Please design the retainer for a red acrylic disc in front of an underwater lamp. Gloved hands and sand will find it, and the disc gets swapped now and then, so one screw should do.

The disc is 60 mm in diameter and 2 mm thick, and lies on the floor of a round pocket, 66.2 mm wide and 3 mm deep. That floor is the datum. Beside the pocket, 33 mm from its centre and 35° above the horizontal, a side pocket of 6 mm radius, also 3 mm deep, has an M2.5 tapped hole in its floor.

The lamp's beam reaches 22 mm from the pocket's centre at the floor, and spreads from there. Sea stands on both sides of the disc, so there is no pressure to hold. The screw must not strain the acrylic. Twenty a year.

With no pressure on the disc, the ring only has to keep it from falling out. It is 66 mm outside, an easy fit in the pocket, and 4.5 mm thick, so it stands 1.5 mm proud.

From behind, a seat of 60.5 by 2.2 mm takes the disc. It is 0.2 mm deeper than the disc is thick, so the ring lands on the pocket's floor and the screw can't bend the acrylic. That holds only while the disc is thinner than the seat is deep: cast sheet sold as 2 mm can be 2.6 mm thick, and the screw would then press on it. So measure each disc, and fit none over 2.1 mm. In front a lip laps over the disc by about 2 mm and leaves an opening of 56 mm. That gives the beam 6 mm to spread beyond its 22 mm radius.

One ear of 4.5 mm radius takes the screw through a 2.8 mm hole, and 1.5 mm fillets blend it into the ring.

It is milled from black acetal plate: tough, rustproof, and with a step that a flat cut couldn't give.

CAD program (FreeCAD, mm):

```python
"""Filter ring. Its front lies on z = 0; a screw through its tab keeps it in the holder's recess, over the filter."""

from math import cos, radians, sin
import FreeCAD as App
import Part
from FreeCAD import Vector

END_HOLE = 2.8
FILTER_D = 60
FILTER_SEAT = 2.2
FILTER_PLAY = 0.5
FILTER_RING_D = 66
FILTER_OPENING = 56
FILTER_RING_T = 4.5
TAB_R = 4.5
TAB_ANGLE = 35
TAB_FILLET = 1.5


def ring_of(diameter, count, start=90):
    return [Vector(diameter / 2 * cos(radians(start + 360 * k / count)), diameter / 2 * sin(radians(start + 360 * k / count)), 0) for k in range(count)]


TAB_AT, = ring_of(FILTER_RING_D, 1, TAB_ANGLE)

ring = Part.makeCylinder(FILTER_RING_D / 2, FILTER_RING_T)
tab = Part.makeCylinder(TAB_R, FILTER_RING_T, TAB_AT)
tab.rotate(TAB_AT, Vector(0, 0, 1), 180 + TAB_ANGLE)
ring = ring.fuse(tab).removeSplitter()

tab_middle = TAB_AT + Vector(0, 0, FILTER_RING_T / 2)
corners = [e for e in ring.Edges
           if isinstance(e.Curve, Part.Line) and abs(e.CenterOfMass.distanceToPoint(tab_middle) - TAB_R) < 0.01]
ring = ring.makeFillet(TAB_FILLET, corners)

ring = ring.cut(Part.makeCylinder(FILTER_OPENING / 2, FILTER_RING_T + 2, Vector(0, 0, -1)))
ring = ring.cut(Part.makeCylinder(END_HOLE / 2, FILTER_RING_T + 2, TAB_AT - Vector(0, 0, 1)))
ring = ring.cut(Part.makeCylinder((FILTER_D + FILTER_PLAY) / 2, FILTER_SEAT + 1, Vector(0, 0, FILTER_RING_T - FILTER_SEAT)))

result = ring
Part.show(result)
```
